This is the head of a rotary cutter that opens holes about 110 mm across in PVC sewer liners, plunging and then sweeping sideways. From its seat on the drum, z toward the wall: the drum has a 30 mm spigot 2.5 high, below which it slopes out to 70 mm across at z −12, M5 screws from below at 0, 120 and 240 degrees on an 18 circle, and a 4 mm dowel at 60 degrees on the same circle. The crown carries twelve blades, 19 × 11.5 × 4 mm, each on two M3 screws 9 apart, a carbide centre plate 32 × 5 mm ground to 110 degrees, and two carbide strips 3 mm square at its rim. Two side knives on the drum, 15.5 mm wide over their edges and 31 from the axis, at 30 and 210 degrees, reach up to z −11.5 and need gaps. The push is up to 850 N, possibly on one edge, and the torque 16 N m. It runs wet, at 1,000 rev/min, counterclockwise seen from the wall. Six a year.

The centre plate's 110 degrees sets the cone, so the blades carry on its line out to 110 mm, on a body of 108. I turn the cone from 42CrMo4 and mill it into six arms 15 wide. That leaves the gaps for the side knives and lets chips out.

Each blade lies in a pocket 2.8 deep and stands 1.2 proud, with its edge 2 mm ahead of the arm's flank. The two rows are staggered, so one covers the gaps of the other. A slot 5.15 wide takes the centre plate with room for braze, and two arms are rebated at their ends for the rim strips.

The underside is hollowed to follow the cone. If one arm takes all 850 N at its end, its root sees 850 × 32 mm = 27 N m on a section 15 × 16, less a 3 mm screw hole, which is about 53 MPa. Root corners have a radius of 5.5. It is tumbled and nickel plated.

The model, in CadQuery:

```python
"""Crown."""

import math
import cadquery as cq

PITCH = {2.5: 0.45, 3: 0.5, 4: 0.7, 5: 0.8, 6: 1, 8: 1.25, 10: 1.5}  # ISO 261, coarse
DOWEL = 4
CROWN_PILOT = 30
CROWN_PCD = 18
CROWN_D, CROWN_TIP, CROWN_SLOPE, CROWN_RIM, ARMS, ARM_WIDTH, ARM_ROOT = 108, 30, 35, -15, 6, 15, 5.5
BLADE_LENGTH, BLADE_WIDTH, BLADE_THICK, BLADE_SINK, BLADE_HEEL, BLADE_HOLE_Y, BLADE_PITCH = 19, 11.5, 4, 2.8, -2, 2.6, 9
TIP_SIZE = 3
OUTER_ROW, INNER_ROW = (32, 56), (23, 46)  # distance from the tip along the cone
BLADE_ROWS = [OUTER_ROW, INNER_ROW, OUTER_ROW, OUTER_ROW, OUTER_ROW, INNER_ROW]  # arm by arm; the first and the fourth leave room for the point
RIM_TIP_LENGTH, RIM_TIP_PROUD, RIM_TIP_LEAD = 8, 0.5, 1  # beyond the arm's end and underside, and ahead of its flank
POINT_D = 32
POINT_FLOOR = 16
POINT_SLOT = 5.15
SIDES = (-1, 1)


def tapped(body, d, depth):
    """A blind thread, drilled two pitches deeper."""
    return (
        body.copyWorkplane(cq.Workplane("XY"))
        .polarArray(CROWN_PCD / 2, CROWN_SCREW_ANGLES[0], 360, len(CROWN_SCREW_ANGLES))
        .circle(d / 2)
        .cutBlind(depth)
        .copyWorkplane(cq.Workplane("XY"))
        .polarArray(CROWN_PCD / 2, CROWN_SCREW_ANGLES[0], 360, len(CROWN_SCREW_ANGLES))
        .circle((d - PITCH[d]) / 2)
        .cutBlind(depth + 2 * PITCH[d])
    )


CROWN_SCREW_ANGLES, CROWN_DOWEL_ANGLE = (0, 120, 240), 60
CROWN_SECTION = [(0, 0), (CROWN_PILOT / 2, 0), (CROWN_PILOT / 2, -2), (CROWN_D / 2 - 9, CROWN_RIM), (CROWN_D / 2, CROWN_RIM),
                 (CROWN_D / 2, CROWN_TIP - CROWN_D / 2 * math.tan(math.radians(CROWN_SLOPE))), (0, CROWN_TIP)]
BLADES = [
    cq.Location((0, 0, 0), (0, 0, 1), 360 * arm / ARMS)
    * cq.Location((0, 0, CROWN_TIP), (0, 1, 0), CROWN_SLOPE)
    * cq.Location((s, 0, -BLADE_SINK))
    for arm in range(ARMS) for s in BLADE_ROWS[arm]
]
BLADE_HOLES = [(s * BLADE_PITCH / 2, BLADE_HOLE_Y) for s in SIDES]
RIM_TIP = (CROWN_D / 2 + RIM_TIP_PROUD - TIP_SIZE, ARM_WIDTH / 2 + RIM_TIP_LEAD - TIP_SIZE, CROWN_RIM - RIM_TIP_PROUD + RIM_TIP_LENGTH / 2)
RIM_ANGLES = [360 * arm / ARMS for arm in range(ARMS) if BLADE_ROWS[arm] == INNER_ROW]

bar = cq.Workplane("XY").box(CROWN_D + 10, ARM_WIDTH, CROWN_D)
star = bar
for arm in range(1, ARMS // 2):
    star = star.union(bar.rotate((0, 0, 0), (0, 0, 1), 360 * arm / ARMS))
star = (
    star.edges("|Z")
    .filter(lambda e: math.hypot(e.Center().x, e.Center().y) < CROWN_D / 4)
    .fillet(ARM_ROOT)
)

crown = (
    cq.Workplane("XZ")
    .polyline(CROWN_SECTION)
    .close()
    .revolve(360, (0, 0, 0), (0, 1, 0))
    .intersect(star)
)
crown = tapped(crown, 5, 9.5)
crown = (
    crown.copyWorkplane(cq.Workplane("XY"))
    .polarArray(CROWN_PCD / 2, CROWN_DOWEL_ANGLE, 360, 1)
    .circle(DOWEL / 2)
    .cutBlind(7)
)

# a blade's pocket with its two M3 threads
pocket = (
    cq.Workplane("XY")
    .box(BLADE_LENGTH + 0.2, BLADE_WIDTH + 2.2, 2 * BLADE_THICK, centered=(True, False, False))
    .edges("|Z")
    .fillet(2.2)
    .translate((0, BLADE_HEEL, 0))
    .union(cq.Workplane("XY").pushPoints(BLADE_HOLES).circle(3 / 2).extrude(-5))
    .union(cq.Workplane("XY").pushPoints(BLADE_HOLES).circle((3 - PITCH[3]) / 2).extrude(-(5 + 2 * PITCH[3])))
)
for blade in BLADES:
    crown = crown.cut(cq.Workplane(obj=pocket.val().moved(blade)))

crown = crown.cut(
    cq.Workplane("XY")
    .box(2 * POINT_D, POINT_SLOT, CROWN_TIP - POINT_FLOOR, centered=(True, True, False))
    .translate((0, 0, POINT_FLOOR))
)

rim_tip = (
    cq.Workplane("XY")
    .box(TIP_SIZE, TIP_SIZE, 2 * RIM_TIP_LENGTH, centered=(False, False, True))
    .translate(RIM_TIP)
)
for angle in RIM_ANGLES:
    crown = crown.cut(rim_tip.rotate((0, 0, 0), (0, 0, 1), angle))

result = crown
```
